Close the open top of a steel tube that serves as a monitor's pole. The tube is 28.575 mm across outside with a 2.5 mm wall, cut square.

A collar with a 28.95 mm bore slides on the pole. Users sometimes lift it off over the top, so the cap must let it pass without being removed. It also covers the tube's cut edge, where hands reach over the screen.

The cap carries no load, but it must not rattle or fall out when the pole is carried upside down. It is pushed in by hand at the end of assembly, with no glue and no tool. The tube's bore varies by a tenth or two. Indoor use, wiped with mild cleaner; 20,000 a year.

The tube's bore is 28.575 - 2 x 2.5 = 23.575 mm and not very exact, so the cap needs a grip that gives way.

HDPE is soft enough for that and is injection moulded in one piece. An 8 mm long skirt with a 1.2 mm wall starts 23.9 mm across under the rim, about 0.35 mm over the bore. It tapers towards its end, which has a 0.4 mm chamfer to start it by hand. Six small ribs stand out a little further near the rim and take up the differences between tubes.

The rim is 1.6 mm thick and exactly as wide as the tube. It covers the cut edge, yet the collar's 28.95 mm bore passes over it. Its upper edge is rounded to 1 mm for the hand. The mould parts at the rim's lower outer edge, where the rim is widest. Any flash there points outward, past the tube, where hands reach and the collar has only about 0.19 mm of room all round, so the drawing must limit it to 0.05 mm.

The model, in FreeCAD:

```python
"""Pole cap."""

from math import radians, tan
import FreeCAD as App
import Part
from FreeCAD import Vector

pole_d = 28.575
pole_wall = 2.5
pole_cap_t = 1.6
skirt_t = 1.2
cap_grip = 0.17


def slope(degrees):
    return tan(radians(degrees))


def cap_skirt(bore, length):
    """A thin skirt below z = 0, with six crush ribs, that is squeezed into a bore."""
    r = bore / 2 + cap_grip
    bottom = Vector(0, 0, -length)
    skirt = Part.makeCone(r - length * slope(0.6), r, length, bottom)
    rim = min(skirt.Edges, key=lambda e: e.CenterOfMass.z)
    skirt = skirt.makeChamfer(0.4, [rim])
    skirt = skirt.cut(
        Part.makeCone(r - skirt_t + length * slope(1), r - skirt_t, length, bottom)
    )
    rib = Part.makeCone(0.4, 0.55, length - 0.5, Vector(r - 0.4, 0, 0.5 - length))
    ribs = [
        rib.rotated(Vector(0, 0, 0), Vector(0, 0, 1), 30 + 60 * i)
        for i in range(6)
    ]
    return skirt.multiFuse(ribs)


cap = Part.makeCone(pole_d / 2, pole_d / 2 - 0.1, pole_cap_t)
top_edge = max(cap.Edges, key=lambda e: e.CenterOfMass.z)
cap = cap.makeFillet(1, [top_edge])

result = cap.fuse(cap_skirt(pole_d - 2 * pole_wall, 8)).removeSplitter()
Part.show(result)
```
